This deck carries the electronics and pumps in the flooded machinery room of an underwater vehicle. Datum: the deck's centre, x aft, y to starboard.

- Two box beams support it, 50 mm wide, centred at y = ±445, with M6 threads in their tops at x = ±300 and ±550.
- Two electronics housings, 45 kg each, stand on four aluminium cradles that become one with the deck. Their feet are 336 x 20 mm, long side across, at x = ±240, y = ±170.
- A pump has 6.6 mm ear holes at x = 41 and 359, y = 530. Two oil units have theirs at x = 61, 339, -61 and -339, y = -530.
- A 100 kg fitter may kneel on it ashore.
- The room is 1,240 mm long. Cable ways begin at y = ±650, and a 14 mm cable rises 20 mm from the forward wall.
- Water must drain, and the deck must lift out by hand once the units are off.
- Two a year.

A flat plate on two beams does this. I laser-cut it from 8 mm 5052-H32, which stands sea water and welds well to the cradles.

The clear span is 840 mm. A fitter at the middle, carried by a 600 mm wide strip, gives 206 N m and 32 MPa. The housings add about 9 MPa. Yield is near 190 MPa, and lower beside the welds.

The outline is 1,160 x 1,240 mm. That leaves 30 mm to each cable way and 40 mm at each end, where the cable rises. The corners have a 20 mm radius.

Eight countersunk M6 holes meet the beams' threads and leave the top flush. The pump and the oil units screw into six M6 threads cut through the plate, so nobody has to hold nuts underneath.

Three slots of 160 x 40 mm across the forward end drain the deck and serve as hand holds.

The part in CadQuery (millimetres):

```python
"""Machinery deck."""

import cadquery as cq

BEAM_Y = 445
DECK_BEAMS = (-BEAM_Y, BEAM_Y)
DECK_T = 8
DECK_L = 1160
DECK_W = 1240
DECK_SCREWS = (-550, -300, 300, 550)
SEAT_AT = (-330, 300)
SEAT_SCREWS = [(x, y) for x in (60, 320) for y in (-90, 90)]
UNITS = {"Ballast pump": (300, 140, 120), "Oil compensator": (260, 120, 120), "Air regulator panel": (160, 100, 90),
         "Pilot joystick": (90, 90, 70), "Emergency stop": (80, 80, 60), "Charging socket": (70, 70, 60)}
DECK_UNITS = {"cockpit": [("Pilot joystick", -250, 0), ("Emergency stop", -60, 0), ("Air regulator panel", 330, 0), ("Charging socket", -470, 540)],
              "machinery": [("Ballast pump", 200, 530), ("Oil compensator", 200, -530), ("Oil compensator", -200, -530)]}
CLEARANCE = {3: 3.4, 4: 4.5, 5: 5.5, 6: 6.6, 8: 9, 10: 11, 12: 13.5, 16: 17.5, 20: 22}
SUNK_HEAD = 2.24  # ISO 10642, in diameters


def unit_ears(name):
    return [-UNITS[name][0] / 2 - 9, UNITS[name][0] / 2 + 9]


def floor_holes(stations, beams):
    return [(x, y) for x in stations for y in beams]


def deck_holes(room):
    spots = [(x + ear, y) for name, x, y in DECK_UNITS[room] for ear in unit_ears(name)]
    seats = [(SEAT_AT[0] + x, side * SEAT_AT[1] + y) for side in (-1, 1) for x, y in SEAT_SCREWS if room == "cockpit"]
    return spots + seats


room = "machinery"

plate = (
    cq.Workplane("XY")
    .rect(DECK_L, DECK_W)
    .extrude(-DECK_T)
    .edges("|Z")
    .fillet(20)
)

# drains and hand holds
plate = (
    plate.faces(">Z")
    .workplane(origin=(0, 0, 0))
    .pushPoints([(-470, y) for y in (-240, 0, 240)])
    .slot2D(160, 40, 90)
    .cutThruAll()
)

# tapped M6 holes for the units
plate = (
    plate.faces(">Z")
    .workplane(origin=(0, 0, 0))
    .pushPoints(deck_holes(room))
    .hole(6)
)

# countersunk M6 screws into the deck beams
plate = (
    plate.faces(">Z")
    .workplane(origin=(0, 0, 0))
    .pushPoints(floor_holes(DECK_SCREWS, DECK_BEAMS))
    .cskHole(CLEARANCE[6], round(SUNK_HEAD * 6 + 0.05, 1), 90)
)

result = plate
```
